Mains and 390 V solder joints face an earthed steel tray here; this part keeps them apart for good, even if a lead is cut long or the board bends in a shock.

- Tray: floor's upper face at z 0.76, side walls' inner faces 39.9 mm each side of centre, 0.6 mm radius in the corners.
- Board: x 3.5 to 128.5 from the tray's rear face, 76 mm wide, underside at z 5. Lead tails reach 1.2 mm below it, screw heads 2.4 mm.
- Standoffs, 4.2 mm across, at (8, ±33.5), (124, ±33.5) and (71, −14).
- Screw collars stand in from the side walls above z 21.
- IEC 62368-1, flame-retardant; 20,000 a year, laid in by hand before the board.

Only 3 mm of air lies between the lead tails and the floor, and a long tail or a bending board uses some of it up. A solid sheet does not depend on that distance. I use flame-retardant polycarbonate film, 0.43 mm thick, which is above the 0.4 mm that the standard asks of a single layer even as reinforced insulation. It is die-cut, with two folds.

The film lies on the floor and leaves 1.4 mm under the screw heads. It runs from x 3.5, the board's rear edge, to 129.5, 1 mm past its front edge.

The board's long edges are only 1.9 mm from the walls, so both sides fold up to z 17, well above the board and below the screw collars. The folds have a 1 mm inside radius, which clears the tray's corners. Holes of 4.8 mm pass the standoffs with 0.3 mm all round; these and the board above keep the film in place, without adhesive.

CAD program (CadQuery, mm):

```python
"""Insulator. A film under the main board, folded up along both sides"""

import cadquery as cq

W = 83
T = 0.76  # sheet
GAP = 0.08
SIDE = W / 2 - T - GAP  # outside of the tray's side walls
STANDOFF_D = 4.2
MAIN_X = (3.5, 128.5)
MAIN_SCREWS = [(8, -33.5), (8, 33.5), (124, -33.5), (124, 33.5), (71, -14)]
FOIL, FOIL_R, FOIL_FLAP = 0.43, 1, 17

half, take, (x0, x1) = SIDE - T - 0.2, FOIL + FOIL_R, (MAIN_X[0], MAIN_X[1] + 1)

film = (
    cq.Workplane("YZ", origin=(x0, 0, 0))
    .moveTo(-half, FOIL_FLAP)
    .lineTo(-half, T + take)
    .tangentArcPoint((take, -take))
    .lineTo(half - take, T)
    .tangentArcPoint((take, take))
    .lineTo(half, FOIL_FLAP)
    .lineTo(half - FOIL, FOIL_FLAP)
    .lineTo(half - FOIL, T + take)
    .tangentArcPoint((-FOIL_R, -FOIL_R))
    .lineTo(take - half, T + FOIL)
    .tangentArcPoint((-FOIL_R, FOIL_R))
    .lineTo(FOIL - half, FOIL_FLAP)
    .close()
    .extrude(x1 - x0)
    .edges("|Y and >Z")
    .fillet(2)
)

holes = (
    cq.Workplane("XY")
    .pushPoints(MAIN_SCREWS)
    .circle(STANDOFF_D / 2 + 0.3)
    .extrude(FOIL_FLAP)
)

result = film.cut(holes)
```
